The cover closes a shuttle's lifting deck above and outside. Distances count outward from the shuttle's centre line, lengthwise from the deck's middle (rear positive), and down from the deck beam's top.

- Beam: top from 320 to 416 mm, 984 long. Four M8 screws clamp the cover at 346 and 381, lengthwise -223.8 and 183.8.
- Tread plate on top: 320 to 438 mm, eight M4 screws at 327.5 and 422, lengthwise ±160 and ±480. It passes 9.8 kN to the beam.
- Side supports: faces at 473 mm, M4 threads 76 down, lengthwise 0, ±156, ±312, ±458, ±484.
- Wheels: 115 mm across, lengthwise ±384.2, axles 84 down when the deck is low.
- The deck rises 45 mm. The fixed middle cover ends at 312, level with the beam; no gap may open beside it.
- Outer limit 485 mm; end walls at ±498 lengthwise.
- Pallets scuff it; it is wiped wet.
- 300 a year.

Scuffing would soon break a coat of paint, and wet wiping would then rust mild steel, so the cover is 3 mm stainless sheet. It is one piece, 992 mm long: laser-cut, with a rolled outer shoulder of 38 mm radius and a bent inner lip.

The top lies flat on the beam, and the tread presses it there, so the sheet passes the load straight through. Eight tapped M4 holes have only four turns of thread, which is enough to locate the tread.

The inner lip hangs 45 mm below the beam's top. At full lift its edge is just level with the middle cover, and no gap opens.

Outside, the skirt ends at 476 mm. Its screws are countersunk, so nothing stands out toward the rack. Arches of 62 mm radius clear the tyres by 4.5 mm with the deck down, and they are open below, so the deck can rise.

The part in build123d (millimetres):

```python
"""Left deck cover, drawn on the right and mirrored to -X. Y points to the rear; the beam's top lies at Z = 180."""

import math
from functools import cache
from typing import NamedTuple
from build123d import *

SIDES = (1, -1)
FROM_BASE = (Align.CENTER, Align.CENTER, Align.MIN)
FROM_TOP = (Align.CENTER, Align.CENTER, Align.MAX)
DOWN = (0, 0, -1)
PITCH = {3: 0.5, 4: 0.7, 5: 0.8, 6: 1.0, 8: 1.25, 10: 1.5}
TAP_DRILL = {3: 2.5, 4: 3.3, 5: 4.2, 6: 5.0, 8: 6.8, 10: 8.5}
CLEARANCE = {3: 3.4, 4: 4.5, 5: 5.5, 6: 6.6, 8: 9.0, 10: 11.0}
SUNK_HEAD = 2.24  # head diameters of ISO 10642, in thread diameters
PLATE_T = 10
INNER_X = 280  # middle of the frame's inner plates
SHAFT_Z = 96
BEARING_W = 28
CARTRIDGE_BORE = 90
LIFT_TAKE_UP = 6  # the front lift shaft slides forward as its chain wears, which keeps the four cranks in step


class Cartridge(NamedTuple):
    """A flanged bearing housing. Lengths count from its plate's outer face; its four bolts stand on a square, in slots of that length."""
    flange: float
    flange_t: float
    bolts: float
    slot: float
    play: float
    bearing_in: float

    @property
    def pilot_r(self):
        return (CARTRIDGE_BORE - self.play) / 2

    @property
    def bearing_out(self):
        return self.bearing_in + BEARING_W

    @property
    def ends(self):
        return self.bearing_in - 7.5, self.bearing_out + 4


LIFT_CARTRIDGE = Cartridge(134, 15, 80, LIFT_TAKE_UP, 0.15, -6)


class Chain(NamedTuple):
    """A roller chain to ISO 606 with its sprockets' widths."""
    pitch: float
    roller: float
    inside: float
    pin: float
    pin_length: float
    plate: float
    plate_t: float
    tooth: float
    sprocket_length: float

    def radius(self, teeth):
        return self.pitch / 2 / math.sin(math.pi / teeth)

    def centres(self, links, first, second):
        free = links - (first + second) / 2
        return self.pitch / 4 * (free + math.sqrt(free ** 2 - 2 * ((first - second) / math.pi) ** 2))


CHAIN_08B = Chain(12.7, 8.51, 7.75, 4.45, 17, 11.8, 1.6, 7.2, 28)
CHAIN_60H = Chain(19.05, 11.91, 12.7, 5.96, 29.6, 18.1, 3.2, 11.7, 35)  # bears 6.3 kN for ever; a centred pallet pulls 3.9, one 100 off centre 5.6
AXLE_TEETH = 19
AXLE_LINKS = 140
AXLE_Y = CHAIN_08B.centres(AXLE_LINKS, AXLE_TEETH, AXLE_TEETH) / 2
LIFT_TEETH = 19
LIFT_LINKS = 66
LIFT_Y = CHAIN_60H.centres(LIFT_LINKS, LIFT_TEETH, LIFT_TEETH) / 2
CRANK_X = INNER_X + PLATE_T / 2 + LIFT_CARTRIDGE.bearing_out
CRANK_FACE = 42
CRANK_BOSS = 2
TRACK_W = 25
YOKE_X = CRANK_X + CRANK_FACE + CRANK_BOSS + TRACK_W / 2
YOKE_SCREWS_X, YOKE_SCREWS_Y = 35, 40
DECK_IN, DECK_OUT, DECK_TOP, DECK_L, DECK_T, DECK_R = 315, 476, 183, 992, 3, 38
DECK_LIP_Z, SKIRT_Z, SKIRT_END_Z, ARCH_R = 135, 83, 77, 62
SKIRT_NOTCH_Y, SKIRT_NOTCH_L, SKIRT_NOTCH_H = -30, 30, 5
SKIRT_SLOT, SKIRT_SLOT_Z = (22, 3.5), 88
SKIRT_SCREW_Z, SKIRT_SCREWS_Y, BRACKET_SCREWS_Y = 104, (-312, -156, 0, 156, 312), (458, 484)
TREAD_SCREWS = [(x, y) for x in (327.5, 422) for y in (-480, -160, 160, 480)]
DECK_SCREWS = [(YOKE_X + s * YOKE_SCREWS_X / 2, y) for s in SIDES for y in (-LIFT_Y, LIFT_Y - YOKE_SCREWS_Y)]
FACE_LOW = 70


class Fold(NamedTuple):
    """A bent section in the XZ plane: corners of its middle line, thickness, inside radii."""
    line: list
    t: float
    radii: tuple


DECK_FOLD = Fold([(DECK_IN + DECK_T / 2, DECK_LIP_Z), (DECK_IN + DECK_T / 2, DECK_TOP - DECK_T / 2), (DECK_OUT - DECK_T / 2, DECK_TOP - DECK_T / 2), (DECK_OUT - DECK_T / 2, SKIRT_END_Z)], DECK_T, (4, DECK_R - DECK_T))


class Holes(NamedTuple):
    """Like holes, drilled at points along one direction. thread: its major diameter; sink: the countersink's diameter."""
    points: list
    along: tuple
    d: float
    depth: float
    thread: float = 0
    thread_depth: float = 0
    sink: float = 0
    pitch: float = 0
    reamed: bool = False
    stopped: bool = False

    @property
    def blind(self):
        return self.stopped or 0 < self.thread_depth < self.depth


def tapped(m, points, along, through=0, blind=0):
    return Holes(points, along, TAP_DRILL[m], through or blind + 3 * PITCH[m], m, through or blind)


def sunk(m, points, along, through):
    return Holes(points, along, CLEARANCE[m], through, sink=SUNK_HEAD * m + 0.1)


def facing(at, way):
    return Location(Plane(origin=at, z_dir=way))


def drill(*groups):
    """Cuts holes into the piece that is being built. Threads are plain, at the major diameter."""
    for holes in groups:
        with Locations(*[facing(p, holes.along) for p in holes.points]):
            Cylinder(holes.d / 2, holes.depth, align=FROM_BASE, mode=Mode.SUBTRACT)
            if holes.thread:
                Cylinder(holes.thread / 2, holes.thread_depth, align=FROM_BASE, mode=Mode.SUBTRACT)
            if holes.sink:
                Cone(holes.sink / 2, 0, holes.sink / 2, align=FROM_BASE, mode=Mode.SUBTRACT)
            if holes.blind:
                with Locations((0, 0, holes.depth)):
                    Cone(holes.d / 2, 0, 0.3 * holes.d, align=FROM_BASE, mode=Mode.SUBTRACT)


def bent(fold, length):
    """A strip of that length along Y, bent to the section."""
    corners = [Vector(x, -length / 2, z) for x, z in fold.line]
    ways = [(b - a).normalized() for a, b in zip(corners, corners[1:])]
    edges, ends = [], []
    for side in SIDES:
        skins = [way.cross(Vector(0, side * fold.t / 2, 0)) for way in ways]
        first = at = corners[0] + skins[0]
        for k, radius in enumerate(fold.radii):
            setback = (radius + fold.t / 2) * math.tan(math.radians(ways[k].get_angle(ways[k + 1])) / 2)
            start, end = corners[k + 1] - ways[k] * setback + skins[k], corners[k + 1] + ways[k + 1] * setback + skins[k + 1]
            edges += [Edge.make_line(at, start), Edge.make_tangent_arc(start, ways[k], end)]
            at = end
        edges.append(Edge.make_line(at, corners[-1] + skins[-1]))
        ends.append((first, corners[-1] + skins[-1]))
    edges += [Edge.make_line(a, b) for a, b in zip(*ends)]
    return Solid.extrude(Face(Wire.combine(edges)[0]), (0, length, 0))


SKIRT_SCREWS = [(DECK_OUT, y, SKIRT_SCREW_Z) for y in (*SKIRT_SCREWS_Y, *[s * y for s in SIDES for y in BRACKET_SCREWS_Y])]
DECK_HOLES = [tapped(4, [(x, y, DECK_TOP) for x, y in TREAD_SCREWS], DOWN, through=DECK_T), sunk(4, SKIRT_SCREWS, (-1, 0, 0), DECK_T)]


def wheel_arch():
    """The arch, cut square to the sheet where it runs up into the shoulder."""
    radius, wires = DECK_R - DECK_T / 2, []
    for x in (DECK_OUT - 10, DECK_OUT + 2):
        points = []
        for angle in range(0, 181, 10):
            y, z = ARCH_R * math.cos(math.radians(angle)), SHAFT_Z + ARCH_R * math.sin(math.radians(angle))
            lean = math.asin(max(z - DECK_TOP + DECK_R, 0) / radius)
            points.append((x, y, z + (x - DECK_OUT + DECK_R - radius * math.cos(lean)) * math.tan(lean)))
        legs = Wire.make_polygon([points[-1], (x, -ARCH_R, FACE_LOW), (x, ARCH_R, FACE_LOW), points[0]], close=False)
        wires.append(Wire([Edge.make_spline(points), *legs.edges()]))
    return Solid.make_loft(wires, ruled=True)


@cache
def make_deck_cover_right():
    with BuildPart() as cover:
        add(bent(DECK_FOLD, DECK_L))
        with BuildSketch(Plane.YZ.offset(DECK_OUT)):
            with Locations((0, SKIRT_Z)):
                Rectangle(2 * AXLE_Y, SKIRT_Z, align=(Align.CENTER, Align.MAX))
            with Locations((SKIRT_NOTCH_Y, SKIRT_Z)):
                RectangleRounded(SKIRT_NOTCH_L, 2 * SKIRT_NOTCH_H, 2)
            with Locations((0, SKIRT_SLOT_Z)):
                SlotOverall(*SKIRT_SLOT)
        extrude(amount=-DECK_T, mode=Mode.SUBTRACT)
        with Locations(*[(0, s * AXLE_Y, 0) for s in SIDES]):
            add(wheel_arch(), mode=Mode.SUBTRACT)
        with Locations(*[(x, y, DECK_TOP) for x, y in DECK_SCREWS]):
            Cylinder(CLEARANCE[8] / 2, DECK_T, align=FROM_TOP, mode=Mode.SUBTRACT)
        drill(*DECK_HOLES)
    return cover.part


result = mirror(make_deck_cover_right(), Plane.YZ)
```
